A mini camera has screw bosses only above and below, yet it must be clamped from the side in a frame with cheeks 22.6 mm apart. The datum is the pivot hole in one 2.4 mm cheek: a slot follows an arc 6.4 mm above it, M2 x 6 screws come through both with 1.3 mm of washers under their heads, and the frame's floor is 10.4 mm below. The camera's body is 16.8 mm square, reaches 7.7 mm ahead of its board's front face and 5.6 mm behind it, and has 4.2 mm bosses 10 mm above and below the lens axis, which end 4.6 mm behind that face and take 2 mm screws; its rear socket, 3.2 mm high, is centred 3.5 mm below that axis, and the lower boss's screw may be exchanged for a longer one. It must turn 41° each way without touching the floor and hold 2 N in a landing. 200 a year are wanted.

The camera slides into a U from the front, stands on its floor and is screwed back against a bridge by its own lower boss. The U is 22.4 mm wide, which leaves 0.2 mm in the frame and sides of 2.65 mm, with 0.15 mm of play a side round the camera.

One side holds two M2 nuts in pockets 1.65 mm deep over a 1 mm floor. The camera's flank shuts them in. Washers, cheek and floor take 4.7 mm of each screw, so 1.3 mm is left in the nut. The other side is only a tapered finger that steadies the camera.

The lens axis lies 6 mm above the pivot. The lower boss then swings on 10.2 mm, inside the 10.4 mm available. The bridge ends 0.5 mm under the rear socket, so the plug stays free.

It is PLA, printed on its floor with the sides up. Both clamp screws must be slackened before turning, or the thin nut floor may crack.

CAD program (FreeCAD, mm):

```python
"""Spacer. The camera slides in from the front, stands on the floor, and is screwed against the bridge."""

import math
import FreeCAD as App
import Part
from FreeCAD import Vector

PUSH = 0.15  # a side, round the camera and the nuts
LEAD_IN = 0.3
TAPPER_CLEAR = 2.3
NUT_FLATS = 4
CRADLE_W = 27.4
CHEEK_T = 2.4
PIVOT_D = 2.3
SLOT_R = 6.4
CAMERA_W = 16.8
CAMERA_BOARD_T = 1.6
CAMERA_BACK = 4
CAMERA_BOSS_D, CAMERA_BOSS_PITCH, CAMERA_BOSS_BACK = 4.2, 20, 3
CAMERA_Y, CAMERA_Z = -0.5, 6  # the board's face and the lens axis, from the pivot
SPACER_PLAY = 0.2  # to the cheek away from the nuts
SPACER_W = CRADLE_W - 2 * CHEEK_T - SPACER_PLAY
SPACER_T = (SPACER_W - CAMERA_W) / 2 - PUSH
SPACER_FRONT, SPACER_UP, SPACER_R = -3.8, 10.4, 1
FINGER_ROOT, FINGER_TIP = 5.8, 3.3  # the side away from the nuts
BRIDGE_T, BRIDGE_DOWN, BRIDGE_UP = 1.6, -6.4, 0.4  # behind the camera, under its socket
FLOOR_BEVEL = 2.8  # under the front of the camera's seat
BRIDGE_Y = CAMERA_Y + CAMERA_BOARD_T + CAMERA_BACK
SPACER_SCREW_Z = CAMERA_Z - CAMERA_BOSS_PITCH / 2  # it takes the place of the camera's lower housing screw
NUT_FLOOR = 1  # clamped between nut and cheek
CLAMP_Z = (0, SLOT_R)  # both screws are slackened by a turn to set the camera's angle
TOL = 1e-5


def prism(x, points, length):
    """Extrude a profile of (y, z) points from x along +x."""
    corners = [Vector(x, y, z) for y, z in points]
    return Part.Face(Part.makePolygon(corners + corners[:1])).extrude(Vector(length, 0, 0))


seat, boss_back = CAMERA_Z - CAMERA_W / 2, CAMERA_Y + CAMERA_BOARD_T + CAMERA_BOSS_BACK

floor = prism(0, [
    (SPACER_FRONT + FLOOR_BEVEL, BRIDGE_DOWN),
    (BRIDGE_Y + BRIDGE_T, BRIDGE_DOWN),
    (BRIDGE_Y + BRIDGE_T, BRIDGE_UP),
    (SPACER_FRONT, BRIDGE_UP),
    (SPACER_FRONT, BRIDGE_DOWN + FLOOR_BEVEL),
], SPACER_W)
spacer = floor.makeChamfer(LEAD_IN, [
    e for e in floor.Edges
    if abs(e.CenterOfMass.z - BRIDGE_DOWN) < TOL and e.CenterOfMass.y > SPACER_FRONT + FLOOR_BEVEL + TOL
])

for x, root, tip in ((0, -2 * SPACER_FRONT, -2 * SPACER_FRONT), (SPACER_W - SPACER_T, FINGER_ROOT, FINGER_TIP)):
    side = prism(x, [
        (SPACER_FRONT, BRIDGE_UP),
        (SPACER_FRONT + root, BRIDGE_UP),
        (SPACER_FRONT + tip, SPACER_UP),
        (SPACER_FRONT, SPACER_UP),
    ], SPACER_T)
    side = side.makeFillet(SPACER_R, [
        e for e in side.Edges
        if abs(e.CenterOfMass.z - SPACER_UP) < TOL and abs(e.CenterOfMass.x - x - SPACER_T / 2) < TOL
    ])
    spacer = spacer.fuse(side).removeSplitter()

camera_w = SPACER_W - 2 * SPACER_T
spacer = spacer.cut(Part.makeBox(camera_w, CAMERA_W, CAMERA_W, Vector(SPACER_T, BRIDGE_Y - CAMERA_W, seat)))
boss_w = CAMERA_BOSS_D + 2 * PUSH
spacer = spacer.cut(Part.makeBox(
    boss_w, CAMERA_W, CAMERA_W, Vector((SPACER_W - boss_w) / 2, boss_back - CAMERA_W, BRIDGE_DOWN)))
spacer = spacer.removeSplitter()

mouth = [e for e in spacer.Edges if abs(e.CenterOfMass.y - SPACER_FRONT) < TOL]
spacer = spacer.makeChamfer(LEAD_IN, [
    e for e in mouth
    if abs(abs(e.CenterOfMass.x - SPACER_W / 2) - camera_w / 2) < TOL or abs(e.CenterOfMass.z - seat) < TOL
])

spacer = spacer.cut(Part.makeCylinder(
    TAPPER_CLEAR / 2, 4 * BRIDGE_T, Vector(SPACER_W / 2, BRIDGE_Y - 2 * BRIDGE_T, SPACER_SCREW_Z), Vector(0, 1, 0)))
spacer = spacer.cut(Part.makeBox(
    TAPPER_CLEAR, CAMERA_W, CAMERA_W,
    Vector((SPACER_W - TAPPER_CLEAR) / 2, BRIDGE_Y - CAMERA_W, SPACER_SCREW_Z)))

nut_r = (NUT_FLATS / 2 + PUSH) / math.cos(math.pi / 6)
for z in CLAMP_Z:
    # the camera's side shuts the nuts in
    nut = prism(NUT_FLOOR, [
        (nut_r * math.cos(i * math.pi / 3), z + nut_r * math.sin(i * math.pi / 3)) for i in range(6)
    ], SPACER_T - NUT_FLOOR)
    hole = Part.makeCylinder(PIVOT_D / 2, NUT_FLOOR, Vector(0, 0, z), Vector(1, 0, 0))
    spacer = spacer.cut(nut).cut(hole)

result = spacer.removeSplitter()
Part.show(result)
```
